Two upright plates, inner faces 160 mm apart, form a delivery aircraft's backbone. Datum: nose tip; x aft, z up from the boom's axis.

- 3 mm cross plates tab in. Upright, front face x (tab z): 118 (−25…15); 339, 673 (−55…−25, 5…30); 580 (54…78); 815 (−20…30); 917 (−5…28). Level, top z (tab x): −62 (240…270, 295…325); 45 (400…440, 510…550, 610…650); 1.5 (845…890).
- M4, x/z: wing pins 385/66, 545/66; battery stud 230/48; parachute lug 762/−46, 790/−41.
- Screws of 2.9 to 3 mm: door brackets x 400, 644, 680 at z −70, −46; port socket shelf 276/30, 320/30; crank stop 661/18.
- M2: door servo 641/−13, 641/24.
- Wing latch: screws 436/79, 446/79; tooth 12 × 16, x 355…367, z 71…87.
- Door arms, 4.8 thick, swing through at x 382, 662, below z −22; their spring pegs reach to x 389.6 and 654.4.
- Cables pass through at x 453…506 and 631…634, z 52…63.

Loads per plate: launch 950 N, capture 625 N, parachute 900 N. Yearly: 400.

Everything meets this part in one plane, so it is a flat plate: 3 mm phenolic laminate, routed with no tooling. One outline serves both sides; the shelf's holes simply stay empty to starboard.

Slots are 3.2 mm wide for the 3 mm tabs. Their round ends lie beyond the tabs, so square tabs enter although the cutter leaves a radius. The latch's tooth gets a notch 12.5 mm long, open at the top. It places the tooth within 0.25 mm each way and backs it against the wing's pull. The latch's screw holes are 3.7 mm wide, so that its arm can follow the tooth. Two slots open downward let the door arms swing.

Eight windows with 7 mm corners save weight; the two at z 52…68 also let the cables through. At the rearmost cross plate's slot 23 mm of height remains, so the capture pull gives at most 625 / (23 × 3) = 9 MPa.

The part in build123d (millimetres):

```python
"""Side plate. Lies flat: its x is the brief's x with the sign reversed (the nose points to +x), its y is the brief's z."""

import math
from build123d import *

PLATE = 3
TAB_PLAY = 0.1
SIDE_OUTLINE = [(-113, -44, 4), (-113, 40, 8), (-200, 58, 20), (-322, 58, 4), (-336, 88, 4), (-592, 88, 6), (-680, 78, 30), (-926, 40, 6),
                (-926, -16, 6), (-770, -58, 30), (-690, -76, 20), (-300, -76, 30), (-215, -72, 30), (-150, -57, 20)]
SIDE_WINDOWS = [(-210, -140, -38, 30), (-322, -262, -45, 12), (-510, -425, -50, 28), (-612, -524, -50, 28), (-520, -450, 52, 68),
                (-655, -597, 52, 68), (-800, -695, -26, 42), (-902, -835, 10, 30)]
BULKHEADS = {"nose": (-121, [(-25, 15)], [(55, -65), (80, -42), (80, 40), (55, 62)]),
             "main": (-342, [(-55, -25), (5, 30)], [(60, -84), (80, -74), (80, 55)]),
             "wing": (-583, [(54, 78)], [(80, 45), (80, 87)]),
             "bay": (-676, [(-55, -25), (5, 30)], [(50, -88), (80, -74), (80, 77), (45, 98)]),
             "front boom": (-818, [(-20, 30)], [(45, -58), (80, -42), (80, 55), (45, 72)]),
             "rear boom": (-920, [(-5, 28)], [(35, -42), (80, -15), (80, 39), (35, 60)])}
FLOOR_Z, FLOOR_TABS = -62, [(-325, -295), (-270, -240)]  # top of the battery's floor
DECK_Z, DECK_TABS = 45, [(-440, -400), (-550, -510), (-650, -610)]  # top of the avionics deck
GUSSET_Z = -1.5
GUSSET_TAB = (-890, -845)
ROD_X = (-385, -545)
ROD_Z = 66
LATCH_W, LATCH_REACH, LATCH_SCREWS = 16, 84, (5, 15)  # the wing's latches: root to the tooth's face
LATCH_BOLT = 12
LATCH_GUIDE = 0.25
LATCH_HOLE = 3.7
GROMMET_PITCH = 44
DOOR_ARMS = (-662, -382)
ARM_T = 4.76
BRACKET_L = 30
BRACKET_SCREWS = (-70, -46)
ARM_PLAY = 0.5
DOOR_SERVO = (91, -2)
PACK_X = -230
PLUG = (-298, 95)
SHELF_SCREWS = [(PLUG[0] + way * GROMMET_PITCH / 2, 30) for way in (-1, 1)]
HANDLE_PIVOT = (PACK_X, 80.5)
STUD_R = 32.5
BRIDLE_BOLTS = [(-762, -46), (-790, -41)]
RIB = [(-367, 56, 5), (-367, 106, 5), (-400, 117, 20), (-470, 117, 20), (-555, 100, 4), (-555, 56, 4), (-527, 56, 5), (-520, 84, 8), (-402, 84, 5), (-395, 56, 4)]
SERVO_LUGS = (11, -26)
SERVO_LUG_Y = 21
SHORT_ARM = 20
ARM_W = 4


def outline(points):
    """A face from corners (x, y) or (x, y, radius)."""
    path = []
    for a, p, b in zip([points[-1], *points], points, [*points[1:], points[0]]):
        here = Vector(*p[:2])
        if len(p) == 2:
            path.append([here])
            continue
        u, v = (Vector(*a[:2]) - here).normalized(), (Vector(*b[:2]) - here).normalized()
        half = math.radians(u.get_angle(v)) / 2
        back = p[2] / math.tan(half)
        path.append([here + u * back, here + (u + v).normalized() * (p[2] / math.sin(half) - p[2]), here + v * back])
    edges = []
    for corner, following in zip(path, [*path[1:], path[0]]):
        if len(corner) == 3:
            edges.append(Edge.make_three_point_arc(*corner))
        if (following[0] - corner[-1]).length > 1e-6:
            edges.append(Edge.make_line(corner[-1], following[0]))
    face = Face(Wire(edges))
    return face if face.normal_at().Z > 0 else -face


def oblong(u0, u1, v0, v1, r=0):
    return [(u, v, r) if r else (u, v) for u, v in ((u0, v0), (u1, v0), (u1, v1), (u0, v1))]


def cut(*solids):
    add(list(solids), mode=Mode.SUBTRACT)


def polar(r, degrees, centre=(0, 0)):
    return centre[0] + r * math.cos(math.radians(degrees)), centre[1] + r * math.sin(math.radians(degrees))


def slot(u0, u1, v0, v1):
    """A routed slot for a tab, with round ends beyond it."""
    r = PLATE / 2 + TAB_PLAY
    return outline(oblong(u0 - r, u1 + r, v0 - TAB_PLAY, v1 + TAB_PLAY, r) if u1 - u0 > v1 - v0 else oblong(u0 - TAB_PLAY, u1 + TAB_PLAY, v0 - r, v1 + r, r))


def discs(spots, d, mode=Mode.SUBTRACT):
    add([Face(Wire.make_circle(d / 2, Plane((*p, 0)))) for p in spots], mode=mode)


BRACKET_OFF = ARM_T / 2 + ARM_PLAY + BRACKET_L / 2
BRACKET_X = (DOOR_ARMS[0] + BRACKET_OFF, DOOR_ARMS[1] - BRACKET_OFF, DOOR_ARMS[0] - BRACKET_OFF)  # the rear arm takes the link's pull, and turns between two brackets
DOOR_SERVO_X = DOOR_ARMS[0] - ARM_T / 2 + ARM_W / 2
DOOR_SERVO_SCREWS = [(DOOR_SERVO_X + SERVO_LUG_Y, DOOR_SERVO[1] - x) for x in SERVO_LUGS]
CRANK_STOP = (DOOR_SERVO_X + 1, DOOR_SERVO[1] + SHORT_ARM)
WING_LATCH, STUD = (RIB[0][0] - LATCH_REACH, 79), polar(STUD_R, -90, HANDLE_PIVOT)  # x, z
LATCH_HOLES = [(WING_LATCH[0] + u, WING_LATCH[1]) for u in LATCH_SCREWS]
BRACKET_HOLES = [(x, z) for x in BRACKET_X for z in BRACKET_SCREWS]

with BuildPart() as part:
    with BuildSketch():
        add(outline(SIDE_OUTLINE))
        cut(*(outline(oblong(*w, 7)) for w in SIDE_WINDOWS))
        cut(*(outline(oblong(x - a, x + b, -90, -22, 3)) for x, (a, b) in zip(DOOR_ARMS, ((4.5, 8), (8, 4.5)))))  # the door arms and their spring pegs swing through
        bolt = WING_LATCH[0] + LATCH_REACH
        cut(outline(oblong(bolt - LATCH_GUIDE, bolt + LATCH_BOLT + LATCH_GUIDE, WING_LATCH[1] - LATCH_W / 2 - 2, 100, 1.5)))  # the wing latch's tooth
        cut(*(slot(x, x + PLATE, *tab) for x, tabs, _ in BULKHEADS.values() for tab in tabs))
        cut(*(slot(*tab, z - PLATE, z) for z, tabs in ((FLOOR_Z, FLOOR_TABS), (DECK_Z, DECK_TABS), (GUSSET_Z + PLATE, [GUSSET_TAB])) for tab in tabs))
        discs([*((x, ROD_Z) for x in ROD_X), STUD, *BRIDLE_BOLTS], 4.2)
        discs([*BRACKET_HOLES, *SHELF_SCREWS, CRANK_STOP], 3.2)
        discs(LATCH_HOLES, LATCH_HOLE)
        discs(DOOR_SERVO_SCREWS, 2.2)
    extrude(amount=PLATE)

result = part.part
```
